Design the plate on which a gantry column stands.

- Above: a welded H column, 350 × 350 mm, centred on the plate and welded to it.
- Below: a concrete floor with four M36 anchors at ±245 mm in both directions from the column's centre. Anchors set in concrete can be several millimetres out of place.
- Load: 50 kN down, and a tilting moment of 6 kNm from robots that start and stop at the top, 4 m up. Any tilt at the foot is magnified there.
- Room: 700 × 700 mm of floor.
- Dry hall, painted.
- Quantity: 240 a year.

A square of 600 mm leaves 55 mm from each anchor's centre to the edges. The weight presses on the concrete with only 50,000 / 360,000 = 0.14 MPa, and the moment adds 6,000,000 / 36,000,000 = 0.17 MPa at one edge. Concrete bears many times their sum of 0.31 MPa.

Ignoring the weight, the moment pulls on two anchors with 6,000 / 0.49 = 12.2 kN. They stand 70 mm outside the column's flange, so the plate bends there with 857,000 Nmm. At 30 mm thickness that is 857,000 / 90,000 = 9.5 MPa. Stress does not settle the thickness; stiffness does. A 20 mm plate would bend 3.4 times as much under a column 4 m tall.

The holes are 48 mm, which lets each M36 anchor stand 6 mm off in any direction. An anchor that far off leaves a standard 66 mm washer only 3 mm of plate on one side, so each nut needs a plate washer, 80 × 80 × 12 mm with a 38 mm hole. The plate is S355, which welds well to the column. Plasma cuts outline and holes in one setting, and nothing here needs a machined fit.

CAD program (FreeCAD, mm):

```python
"""Foot plate."""

import FreeCAD as App
import Part
from FreeCAD import Vector


def four(u, v, centre=(0, 0)):
    return [(centre[0] + a * u, centre[1] + b * v) for a, b in ((1, 1), (-1, 1), (-1, -1), (1, -1))]


PLATE_T = 30
FOOT_W, ANCHORS = 600, four(245, 245)


def holes(d, points):
    return [Part.makeCylinder(d / 2, t, Vector(x, y, 0)) for x, y in points]


w = FOOT_W
h = FOOT_W
t = PLATE_T
d = 48
points = ANCHORS

plate = Part.makeBox(w, h, t, Vector(-w / 2, -h / 2, 0))
plate = plate.cut(holes(d, points))

result = plate
Part.show(result)
```
